A link is needed between the shoulder and elbow joints of a robot arm that carries 5 kg. Both joints end in a spigot on the link's axis. Heights are from the shoulder joint's end face.

- Shoulder joint, z = 0: spigot 104.98 mm across, 10.5 mm long, joint 119 mm across. It has twenty M4 radial threads at z = 6.4, the first 9° from +x, and a 3 mm dowel on +x.
- Elbow joint, end face at z = 295: spigot 90.98 mm across, 10 mm long, joint 99 mm across. It has twenty M3 radial threads 6.7 mm inside that face, at the same angles, and a dowel on +x.
- Each seam takes an O-ring of 1.5 mm cord in the spigot's corner, and a 1 mm thick rubber band over the screw heads, 10 mm wide at the shoulder and 8.4 mm at the elbow.
- A wiring harness passes loosely inside.
- Peak bending moment 204 N m; the link should bend little.
- The lathe takes 400 mm between centres; 300 links are needed a year.

Everything lies on one straight axis, so the link can be turned in 6061-T6 with no tooling, and 295 mm fits the lathe.

The tube is 99 mm across with a 90 mm bore. At 204 N m its stress is only 204,000 × 49.5 / 1,495,000 = 7 MPa; the diameter is there for stiffness and to meet the elbow joint flush. At the shoulder it flares to 119 mm through an arc that ends 32 mm up.

Each end is a socket 0.5 mm deeper than its spigot, so the end faces meet first. A 2.1 mm chamfer in the mouth squeezes the O-ring into the corner. Outside, a groove 1 mm deep takes the band, with the countersinks in its floor. They lie 0.1 mm further from the end face than the threads, so each screw pulls the faces together.

Behind the chamfered mouths, the thinnest wall is 3 mm, under the elbow's groove. Even the full 204 N m there gives only about 15 MPa. The dowel holes are slots along the axis and leave the seating to the end faces.

CAD program (CadQuery, mm):

```python
"""Upper arm."""

import math
import cadquery as cq

UPPER_ARM = 420  # the shoulder joint's axis to the elbow joint's
SOCKET_GAP = 0.5
BAND_THICK = 1
SEAM_SEAT = 2.1  # the chamfer in a socket's mouth that squeezes an O-ring into the spigot's corner
DOWEL_D = 3  # clocks each link to the next
DOWEL_PLAY, DOWEL_FLOAT = 0.02, 1  # in the socket it lies in a slot along the link, and leaves the seating to the end faces
SCREW_SINK = 0.2  # link screws and dowels below their groove's floor
CLEAR = {3: 3.4, 4: 4.5}
SUNK_HEAD = 2.24  # ISO 10642: head over thread


class Joint:
    """The sizes of a joint module's link, with those that follow from them."""

    def __init__(self, link, branch, spigot, spigot_bore, spigot_long, land, band, link_screw, link_screws):
        self.link, self.branch = link, branch
        self.spigot, self.spigot_bore, self.spigot_long = spigot, spigot_bore, spigot_long
        self.land, self.band = land, band
        self.link_screw, self.link_screws = link_screw, link_screws
        self.groove = link - 2 * BAND_THICK
        self.screw_at = land + band / 2


LARGE = Joint(
    link=119, branch=64,
    spigot=105, spigot_bore=92, spigot_long=10.5, land=1.4, band=10.2, link_screw=(4, 12), link_screws=20)
MEDIUM = Joint(
    link=99, branch=61,
    spigot=91, spigot_bore=80, spigot_long=10, land=2.5, band=8.6, link_screw=(3, 8), link_screws=20)
UPPER_LONG = UPPER_ARM - LARGE.branch - MEDIUM.branch
UPPER_BORE, UPPER_COLLAR, UPPER_FLARE = 90, 15.5, 32


def polar(r, angle, z=0):
    return cq.Vector(r * math.cos(math.radians(angle)), r * math.sin(math.radians(angle)), z)


def radial(j, angle, z):
    """SCREW_SINK below the groove's floor, z pointing outward."""
    return cq.Plane(polar(j.groove / 2 - SCREW_SINK, angle, z), xDir=(0, 0, 1), normal=polar(1, angle))


def socket_outline(j):
    """From the floor of the bore, round the mouth and through the band's groove."""
    r, outer, floor = j.spigot / 2, j.link / 2, j.groove / 2
    return [(r, j.spigot_long + SOCKET_GAP), (r, SEAM_SEAT), (r + SEAM_SEAT, 0), (outer, 0), (outer, j.land), (floor, j.land), (floor, j.land + j.band), (outer, j.land + j.band)]


def radial_holes(j, z):
    """A socket's screw holes and dowel slot, centred at height z."""
    m, deep = j.link_screw[0], (j.groove - j.spigot_bore) / 2 + 1
    head, shank = SUNK_HEAD * m / 2, CLEAR[m] / 2
    sunk = [(0, 2), (head + 0.6, 2), (head + 0.6, 0.6), (shank, shank - head)]
    hole = (
        cq.Workplane("XZ")
        .polyline([*sunk, (shank, -deep), (0, -deep)])
        .close()
        .revolve(360, (0, 0), (0, 1))
        .val()
    )
    holes = (
        cq.Workplane(radial(j, 0, z))
        .slot2D(DOWEL_FLOAT + DOWEL_D + DOWEL_PLAY, DOWEL_D + DOWEL_PLAY)
        .extrude(deep, both=True)
    )
    for k in range(j.link_screws):
        holes = holes.add(hole.moved(radial(j, (k + 0.5) * 360 / j.link_screws, z).location))
    return holes


low = socket_outline(LARGE)
high = [(r, UPPER_LONG - z) for r, z in socket_outline(MEDIUM)]
collar, tube = (LARGE.link / 2, UPPER_COLLAR), (MEDIUM.link / 2, UPPER_FLARE)
arm = (
    cq.Workplane("XZ")
    .polyline([collar, *low[::-1], (low[0][0] - 1, low[0][1]), (UPPER_BORE / 2, UPPER_FLARE - 8), (UPPER_BORE / 2, high[0][1]), *high])
    .lineTo(*tube)
    .tangentArcPoint(collar, relative=False)
    .close()
    .revolve(360, (0, 0), (0, 1))
    .cut(radial_holes(LARGE, LARGE.screw_at))
    .cut(radial_holes(MEDIUM, UPPER_LONG - MEDIUM.screw_at))
)

result = arm
```
